One half of a 1.5 kg induction heating handpiece, closed on the upright middle plane by a partner that is screwed on, holds the contents and forms half of a handle above them. Measured from the nose, it keys two 22 mm wide terminal blocks by 2 mm grooves at 39 mm, lets in heating-head pins 17 mm apart from the front and, at 13 mm, from the side, and holds a transformer core, 78 x 57 x 45 mm with 4 mm of rubber on each end, centred at 197.5 mm, a 50 mm fan at 237 mm and a clamp for two cables, 10.6 and 5.4 mm, at 268 mm. It also steadies two 16 x 3 mm bus bars, holds a 24.4 x 18.6 mm push button and its 44 x 20 x 1.6 mm board in the handle's front slope, and has half of each opening for two thumb screws at 13 mm, a 5 mm lamp in the nose and a cable boot with a 20.5 mm neck in the tail. A 0.9 m fall gives the 0.83 kg transformer 7.3 J, or 2.4 kN on average if it stops in 3 mm; metal inside reaches 100 °C, air must pass from beside the core to the nose, no 12 mm finger may enter, and 3,000 are needed a year.

Ribs, slots and bosses by the dozen, 3,000 times a year, justify a mould. I choose PA6-GF30 V0, which is tough in a fall, bears 100 °C and resists flame. Walls are 2.5 mm. Everything draws sideways from the middle plane, so the tool needs no slides.

The fall decides the inside. A cross wall stands 0.35 mm off the rubber's face at each end of the core, and four gussets back each wall. That gap is at the wall's tip; draft narrows it toward the skin, to 0.26 mm behind the core and to nothing in front, where the rubber gives. The gussets stand in line with the bars between the air slots, where the skin is whole. The front wall also keeps the fan's air from turning back to the inlet slots.

The handle's straight run spans 148 to 228 mm, over the heavy core, with 33.5 mm for the fingers. Of the 28 slots round the core the widest open 4.2 mm; eight more let the air out at the nose.

Seven cored bosses take the partner's screws, and tongues 1.5 mm high line up the seam. A web with two half-round saddles forms the clamp's fixed jaw.

The model, in CadQuery:

```python
"""Near shell."""

import math
import cadquery as cq

SIDES = (-1, 1)
TAPPING_PILOT = 2.5
TANK_CORE_D, TANK_SCREEN_T, TANK_SHEATH_T = 3.8, 0.3, 1.2  # two silicone cores, a copper braid and a PUR sheath
TANK_D = 2 * (TANK_CORE_D + TANK_SCREEN_T + TANK_SHEATH_T)
SIGNAL_D = 5.4
HAND_FAN = dict(side=50, depth=10)
BOARD_T = 1.6
NECK_W, NECK_H, NECK_EDGE, NECK_L = 35, 38, 4, 145
BODY_W, BODY_H, BODY_EDGE, BODY_FRONT, BODY_REAR = 94, 67, 13, 174, 251
TAIL_W, TAIL_EDGE, TAIL_X, HAND_L = 30, 6, 280, 285
WALL = 2.5
DRAFT = 1
BLEND = 3.5
GRIP_W, GRIP_TOP, GRIP_UNDER, GRIP_KNEE, GRIP_SLOPE, GRIP_BLEND = 26, 84, 67, (106, 38.5), 52, 2
GRIP_BROW = GRIP_KNEE[0] + (GRIP_TOP - GRIP_KNEE[1]) / math.tan(math.radians(GRIP_SLOPE))
GRIP = [(GRIP_KNEE[0], 8), (123, 8), (123, 34), (148.5, GRIP_UNDER), (228, GRIP_UNDER), (240, 55.5), (240, 18), (260, 18), (260, 56), (231, GRIP_TOP), (GRIP_BROW, GRIP_TOP), GRIP_KNEE]
RIDGE_X, RIDGE_W, RIDGE_Z = 39, 26, 23.5
NOSE_VENTS = dict(x=39.25, size=(17.5, 3.2), pitch=(22, 6.2), count=(2, 4))
BODY_VENTS = dict(x=214.5, size=(11.5, 4.2), pitch=(14.4, 9), count=(4, 5))
EDGE_VENTS = dict(x=214.5, size=(11.5, 3.2), pitch=(14.4, 55), count=(4, 2))
LEG_APART = 17
ENTRY_D = 7.5
CLAMP_X = 13
STUD_HOLE = 10
STUD_SEAT_D, LAMP_SEAT_D, SEAT_DEPTH = 14, 7, 0.8  # sunk round the thumb screws and the work lamp
CONE_JOINT_Y, TAIL_JOINT_Y = 4, 22  # in the wide body the partner's bosses reach so far past the parting, and this shell's start there
SHELL_SCREWS = [(72, 0, 0), (108, 0, 0), (149, -CONE_JOINT_Y, 0), *[(259, -TAIL_JOINT_Y, s * 15.5) for s in SIDES], (166, 0, 75.5), (224, 0, 75.5)]  # where the bosses meet; driven from the far side
BOSS_D = 6
LIPS = [(50, 140, -NECK_H / 2), (50, 98, NECK_H / 2), (180, 245, -BODY_H / 2), (180, 232, BODY_H / 2), (147, 226, GRIP_TOP)]  # from, to, outer face
LIP_T, LIP_H, RIB_T, WEB_T, PLAY, SHUT_OFF = 1.1, 1.5, 1.3, 1.8, 0.1, 3
STOP_Y, STOP_H, STOP_ROOT_Y, STOP_WINDOW = 29.5, 31, 38.5, 50  # the core's stops: their inner edge, the rear one's tongue and root, the front one's opening
GUSSET_Y, GUSSETS = 32.5, 4  # behind each stop, on the bars between the slots
CORE_PLAY, FAN_PLAY = 0.35, 0.2  # on each side, for sintered and bought sizes
CUSHION_T = 4
HAND_FAN_X, FAN_RIB_X, FAN_RIB_Y, FAN_STOP = 237, 244, 21, 3
GUARD_T = 1.5
HOT_Z = 9
HOT_SLOT = 2.6
CUTOUT = (20, 7.5, 3.6)
CUTOUT_X = (66, 188)
KEY_COMBS, KEY_SLOT = [(250, -5, 45), (195, -5, 75.5)], 2.4  # slotted ribs that hold the button's pair
LAMP_COMBS, LAMP_SLOT = [(113, -5, 25), (95, -10.5, 4.5)], 1.4  # and the work lamp's
STRAP_X = 268
STRAP_SCREWS = 25
STRAP_W = 7
STRAP_LEG = 8
TANK_Z, SIGNAL_Z, TANK_SQUEEZE, SIGNAL_SQUEEZE = -3.2, 5.8, 0.9, 0.5  # each cable has its own saddle, and the tank cable takes the pull
SADDLES = [(TANK_Z, TANK_D - TANK_SQUEEZE), (SIGNAL_Z, SIGNAL_D - SIGNAL_SQUEEZE)]
SADDLE_T, SADDLE_FLARE, SADDLE_R = 2.2, 0.5, 1  # the shell's web is rounded, so that no edge bears on a sheath
BOOT_NECK = 20.5
BUTTON_UP = 27.5
BUTTON_L = 24.4
BUTTON_W = 18.6
BUTTON_LIP_Z = -2.65
BUTTON_WALL = 1.2
BUTTON_GAP = (0.4, 0.2)
HINGE_X = -19
HINGE_Z = BUTTON_LIP_Z - BUTTON_WALL
AXLE_D = 2
AXLE_L = 20
BEARING_L = 5
TRIGGER_L, TRIGGER_W, TRIGGER_Z, TRIGGER_HELD = 44, 20, -9.8, 2.5
BLOCK_X = 4.5
BLOCK_W = 22
BLOCK_TAIL_H = 5
INSULATOR_T = 2.5
BAR_W = 16
BAR_T = 3
BAR_Z = INSULATOR_T + BLOCK_TAIL_H
CORE_X = 197.5
CORE_T = 45

TAPER = math.tan(math.radians(DRAFT))
BUTTON = cq.Location((GRIP_KNEE[0], 0, GRIP_KNEE[1]), (0, 1, 0), -GRIP_SLOPE) * cq.Location((BUTTON_UP, 0, 0))
STOP_X = [CORE_X + s * (CORE_T / 2 + CUSHION_T + CORE_PLAY + WEB_T / 2) for s in SIDES]  # front, rear
GUSSET_Z = [(k - (GUSSETS - 1) / 2) * BODY_VENTS["pitch"][1] for k in range(GUSSETS)]


def bodies(*solids):
    """Several solids on one stack."""
    return cq.Workplane("XY").newObject(list(solids))


def hull_section(x, wide, high, edge, inset, rake):
    """Half an octagon across the axis; rake gives an end face its draft."""
    w, h, c = wide / 2 - inset, high / 2 - inset, edge - inset * (2 - math.sqrt(2))
    top = h - (w - c) * TAPER
    corners = [cq.Vector(x - rake * y * TAPER, y, z) for y, z in ((0, h), (c - w, top), (-w, top - c), (-w, c - top), (c - w, -top), (0, -h))]
    face = cq.Face.makeFromWires(cq.Wire.makePolygon(corners, close=True))
    return face.fillet2D(BLEND - inset, [v for v in face.Vertices() if v.Y < -1]).outerWire()


def hull(inset):
    """Nose, neck, body and tail, so far inside the skin."""
    neck, body, tail = (NECK_W, NECK_H, NECK_EDGE), (BODY_W, BODY_H, BODY_EDGE), (TAIL_W, TAIL_W, TAIL_EDGE)
    shift = inset * math.tan(math.radians(22.5))
    rows = [(inset, neck, 1), (NECK_L + shift, neck, 0), (BODY_FRONT + shift, body, 0), (BODY_REAR - shift, body, 0), (TAIL_X - shift, tail, 0), (HAND_L - inset, tail, -1)]
    form = cq.Workplane(obj=cq.Solid.makeLoft([hull_section(x, *size, inset, rake) for x, size, rake in rows], True)).clean()
    for x, radius in ((rows[0][0], BLEND - 0.5 - inset), (rows[1][0], BLEND + inset), (rows[2][0], BLEND - 0.5 - inset), (rows[3][0], BLEND - 0.5 - inset)):
        form = form.edges().filter(lambda e: all(abs(v.X - x) < 0.5 for v in e.Vertices()) and e.Center().y < -1).fillet(radius).clean()
    return form


def grip_outline(inset, y):
    """The handle's corners at this y, with every side moved in."""
    ring = [cq.Vector(x, z, 0) for x, z in GRIP]
    sides = [(b - a).normalized() for a, b in zip(ring, ring[1:] + ring[:1])]
    normals = [cq.Vector(-s.y, s.x, 0) for s in sides]
    corners = []
    for i, corner in enumerate(ring):
        m, n = normals[i - 1], normals[i]
        p = corner + (m + n) * (inset / (1 + m.dot(n)))
        corners.append(cq.Vector(p.x, y, p.y))
    return corners


def grip(inset):
    """The bridge handle, so far inside the skin."""
    deep = GRIP_W / 2 - inset
    seam, side = grip_outline(inset, 0), grip_outline(inset + deep * TAPER, -deep)
    rings = [seam, side, *[[seam[i - 1], seam[i], side[i], side[i - 1]] for i in range(len(GRIP))]]
    faces = [cq.Face.makeFromWires(cq.Wire.makePolygon(ring, close=True)) for ring in rings]
    form = cq.Workplane(obj=cq.Solid.makeSolid(cq.Shell.makeShell(faces)))
    return form.edges().filter(lambda e: e.Center().y < -1).fillet(BLEND - 0.5 - inset)


def room(inset):
    return hull(inset).union(grip(inset))


CAVITY = room(WALL)
RIB_ROOM = room(WALL - 0.5)  # ribs and bosses are rooted in the wall


def drafted(x, z, long, high, start, end, angle):
    """A block that has this size at start from the parting, and grows toward end."""
    deep = abs(end - start)
    more = 2 * deep * math.tan(math.radians(angle))
    sizes = {start: (long, high), end: (long + more, high + more)}
    outer, inner = max(start, end), min(start, end)
    (dx, dz), (tx, tz) = sizes[outer], sizes[inner]
    return cq.Solid.makeWedge(dx, deep, dz, (dx - tx) / 2, (dz - tz) / 2, (dx + tx) / 2, (dz + tz) / 2, cq.Vector(x - dx / 2, -outer, z - dz / 2))


def rib(x, z, long, high, tip):
    return drafted(x, z, long, high, tip, BODY_W / 2, DRAFT / 2)


def pocket(x, z, long, high, floor):
    return drafted(x, z, long, high, floor, 0, DRAFT)


def core_stops():
    """A cross wall on gussets at each end of the core. The front one also parts the body's slots, which take air in, from the neck."""
    (front, rear), through = STOP_X, 2 * WEB_T
    return (
        bodies(rib(front, 0, WEB_T, BODY_H, PLAY), rib(rear, 0, WEB_T, BODY_H, STOP_Y))
        .combine()
        .cut(bodies(
            pocket(front, 0, through, STOP_WINDOW, STOP_Y),
            *[pocket(rear, s * (STOP_H + BODY_H) / 2, through, BODY_H, STOP_ROOT_Y) for s in SIDES],
            *[pocket(x, HOT_Z, through, HOT_SLOT, BODY_W / 2) for x in STOP_X],
        ))
        .union(bodies(*[rib((NECK_L + front) / 2, z, front - NECK_L, WEB_T, STOP_Y) for z in GUSSET_Z]))
        .union(bodies(*[rib((rear + STRAP_X) / 2, z, STRAP_X - rear, WEB_T, GUSSET_Y) for z in GUSSET_Z]))
    )


def fan_cradle():
    """A rib over and under the fan, and two rails beside and behind it."""
    fan, depth = HAND_FAN["side"] + 2 * FAN_PLAY, HAND_FAN["depth"] + GUARD_T
    rails = (
        bodies(*[rib(HAND_FAN_X + depth / 2 + FAN_STOP, z, depth, RIB_T, FAN_RIB_Y) for z in GUSSET_Z[1:-1]])
        .combine()
        .cut(bodies(pocket(HAND_FAN_X, 0, 2 * (depth + FAN_PLAY), fan, fan / 2)))
    )
    return (
        bodies(rib(FAN_RIB_X, 0, RIB_T, BODY_H, FAN_RIB_Y - FAN_STOP))
        .cut(bodies(pocket(FAN_RIB_X, 0, 3 * RIB_T, fan - 4 * FAN_PLAY, BODY_W / 2)))
        .union(rails)
    )


def ribs():
    """What holds the terminal blocks, the bus bars, the core, the fan, the trigger board, the button and the wires."""
    through, bar = 3 * RIB_T, BAR_Z + BAR_T / 2
    (rear_leg, bridge), (front_leg, neck) = KEY_COMBS, LAMP_COMBS
    form = core_stops().union(fan_cradle())
    form = form.union(bodies(rib(RIDGE_X, 0, WEB_T, LEG_APART, BLOCK_W / 2 - 2), rib(BLOCK_X + 2, 0, WEB_T, NECK_H, BLOCK_W / 2 + PLAY)))  # a key in the blocks' last groove, a pad at their front
    form = form.union(bodies(rib(CUTOUT_X[0], NECK_H / 2, RIB_T, NECK_H - 2 * (BAR_Z + BAR_T + CUTOUT[2] + PLAY), LIP_H + 3 * PLAY)))  # keeps the thermal switch on its bar
    form = form.union(bodies(
        *[rib(neck[0], s * BAR_Z, RIB_T, 2 * BLOCK_TAIL_H, BAR_W / 2 - LIP_H) for s in SIDES],
        rib(bridge[0], bridge[2], RIB_T, GRIP_TOP - GRIP_UNDER, PLAY),
        *[rib(x, z, GRIP_W, RIB_T, PLAY) for x, y, z in (rear_leg, front_leg)],
    ))
    form = form.cut(bodies(
        *[pocket(neck[0], s * bar, through, BAR_T + 2 * PLAY, BAR_W / 2 + PLAY) for s in SIDES],
        *[pocket(x, z, through, slot, slot / 2 - y) for (x, y, z), slot in ((bridge, KEY_SLOT), (neck, LAMP_SLOT))],
        *[pocket(x, z, slot, through, slot / 2 - y) for (x, y, z), slot in ((rear_leg, KEY_SLOT), (front_leg, LAMP_SLOT))],
    ))
    board_z, long, high = TRIGGER_Z + BOARD_T / 2, TRIGGER_L + 2 * PLAY, BOARD_T + 2 * PLAY
    form = form.union(bodies(rib(0, board_z, long + 2 * RIB_T, high + 2 * RIB_T, TRIGGER_W / 2 - TRIGGER_HELD).moved(BUTTON)))  # a slot round the trigger board's edge
    form = form.union(bodies(rib(HINGE_X, board_z / 2, BEARING_L, -board_z, TRIGGER_W / 2 - TRIGGER_HELD).moved(BUTTON)))  # and the bearing of the button's axle
    form = form.cut(bodies(pocket(0, board_z, long, high, TRIGGER_W / 2 + PLAY).moved(BUTTON)))
    axle = cq.Solid.makeCylinder(AXLE_D / 2 + PLAY, AXLE_L + 1, cq.Vector(HINGE_X, -(AXLE_L + 1) / 2, HINGE_Z), cq.Vector(0, 1, 0))
    return form.cut(bodies(axle.moved(BUTTON))).intersect(RIB_ROOM)


def skin():
    """The solid half, with its two ridges."""
    # round the feet of the handle, on the neck and on the body
    feet = cq.selectors.BoxSelector((105, -14, 17), (124, 1, 20), boundingbox=True) + cq.selectors.BoxSelector((239, -14, 26), (261, 1, 35), boundingbox=True)
    ridges = (
        cq.Workplane(obj=drafted(RIDGE_X, 0, 3.6, 2 * RIDGE_Z, 0, RIDGE_W / 2, -DRAFT))
        .faces("<Y").edges("|X").fillet(BLEND)
        .edges().filter(lambda e: e.Center().y < -1 and abs(e.Center().x - RIDGE_X) > 1).fillet(1.2)
    )
    return hull(0).union(grip(0)).edges(feet).fillet(GRIP_BLEND).union(ridges)


def vents():
    """The slots and the legs' side entries, which narrow inward."""
    form = bodies(*[
        cq.Solid.makeCone(ENTRY_D / 2, ENTRY_D / 2 - 2 * WALL * SHUT_OFF * TAPER, 2 * WALL, cq.Vector(CLAMP_X, -NECK_W / 2, s * LEG_APART / 2), cq.Vector(0, 1, 0))
        for s in SIDES
    ]).combine()
    for field, face, deep in ((NOSE_VENTS, NECK_W / 2, 2 * WALL), (BODY_VENTS, BODY_W / 2, 2 * WALL), (EDGE_VENTS, BODY_W / 2 - 2 * WALL, 4 * WALL)):
        slot = cq.Sketch().rect(*field["size"]).vertices().fillet(1.2)
        slots = (
            cq.Workplane(cq.Plane((field["x"], -face, 0), (1, 0, 0), (0, 1, 0)))
            .rarray(*field["pitch"], *field["count"])
            .placeSketch(slot)
            .extrude(deep, taper=SHUT_OFF)
        )
        form = form.union(slots)
    return form


def seam_openings():
    """What each shell has a half of: front entries, work lamp, thumb screws, boot and button."""
    entries = (
        cq.Workplane("YZ", origin=(-0.5, 0, 0))
        .pushPoints([(0, s * LEG_APART / 2) for s in SIDES]).circle(ENTRY_D / 2)
        .moveTo(0, 0).circle(5 / 2 + PLAY)
        .extrude(WALL + 1)
    )
    lamp_seat = cq.Workplane("YZ").circle(LAMP_SEAT_D / 2).extrude(SEAT_DEPTH, both=True)
    stud = cq.Workplane("XY", origin=(CLAMP_X, 0, 0)).circle(STUD_HOLE / 2).extrude((NECK_H + 1) / 2, both=True)
    boot = cq.Workplane("YZ", origin=(HAND_L, 0, 0)).circle(BOOT_NECK / 2).extrude(WALL + 0.5, both=True)
    corners = [(a * (BUTTON_L / 2 + BUTTON_GAP[0] + (1 - abs(b)) * BUTTON_W / 2 * TAPER), b * (BUTTON_W / 2 + BUTTON_GAP[1]))
               for a, b in ((1, -1), (1, 0), (1, 1), (-1, 1), (-1, 0), (-1, -1))]
    window = cq.Sketch().polygon([*corners, corners[0]]).vertices(">Y or <Y").fillet(2.7)
    button = cq.Workplane(cq.Plane(BUTTON)).placeSketch(window).extrude(WALL + 0.4, both=True)
    form = entries.union(lamp_seat).union(stud).union(boot).union(button)
    for s in SIDES:
        form = form.union(cq.Workplane("XY", origin=(CLAMP_X, 0, s * NECK_H / 2)).circle(STUD_SEAT_D / 2).extrude(SEAT_DEPTH, both=True))
    return form


def shell_form():
    return skin().cut(CAVITY).cut(seam_openings()).union(ribs()).cut(vents().cut(CAVITY))


def lips():
    """Tongues along the inner half of the seam."""
    return bodies(*[
        drafted((start + end) / 2, face - math.copysign(WALL - LIP_T / 2, face), end - start, LIP_T, 0, -LIP_H, -SHUT_OFF)
        for start, end, face in LIPS
    ])


def posts(spots, d):
    """Drafted bosses from these points out through the wall."""
    reach = BODY_W / 2 + TAIL_JOINT_Y
    return bodies(*[cq.Solid.makeCone(d / 2, d / 2 + reach * TAPER / 2, reach, cq.Vector(*at), cq.Vector(0, -1, 0)) for at in spots])


def saddle(bore, land, long):
    """The way of a clamped cable along x: a land that flares out at both ends."""
    half = [(land / 2, bore / 2), (land / 2 + SADDLE_FLARE + PLAY, bore / 2 + SADDLE_FLARE + PLAY), (long / 2, bore / 2 + SADDLE_FLARE + PLAY), (long / 2, 0)]
    section = cq.Sketch().polygon([*half[::-1], *[(-x, y) for x, y in half], half[-1]]).vertices(">>Y[1]").fillet(SADDLE_R)
    return cq.Workplane("XY").placeSketch(section).revolve(360, (0, 0, 0), (1, 0, 0))


def near_bosses():
    spots = SHELL_SCREWS + [(STRAP_X, -STRAP_LEG, s * STRAP_SCREWS / 2) for s in SIDES]
    form = bodies(
        rib(STRAP_X, 0, SADDLE_T + STRAP_LEG * TAPER + PLAY, BODY_H, STRAP_LEG),
        rib(STRAP_X, 0, SADDLE_T, STRAP_SCREWS - STRAP_W + SADDLE_FLARE, 0),  # the cables are clamped into its saddles
    ).combine()
    for z, bore in SADDLES:
        form = form.cut(saddle(bore, SADDLE_T - 2 * SADDLE_FLARE, 2 * SADDLE_T).translate((STRAP_X, 0, z)))
    pilots = bodies(*[  # cored down to the wall
        cq.Solid.makeCone(TAPPING_PILOT / 2, (TAPPING_PILOT - BODY_W / 2 * TAPER) / 2, BODY_W / 2, cq.Vector(*at), cq.Vector(0, -1, 0))
        for at in spots
    ])
    return form.union(posts(spots, BOSS_D)).cut(pilots).intersect(RIB_ROOM)


result = shell_form().union(near_bosses()).union(lips())
```
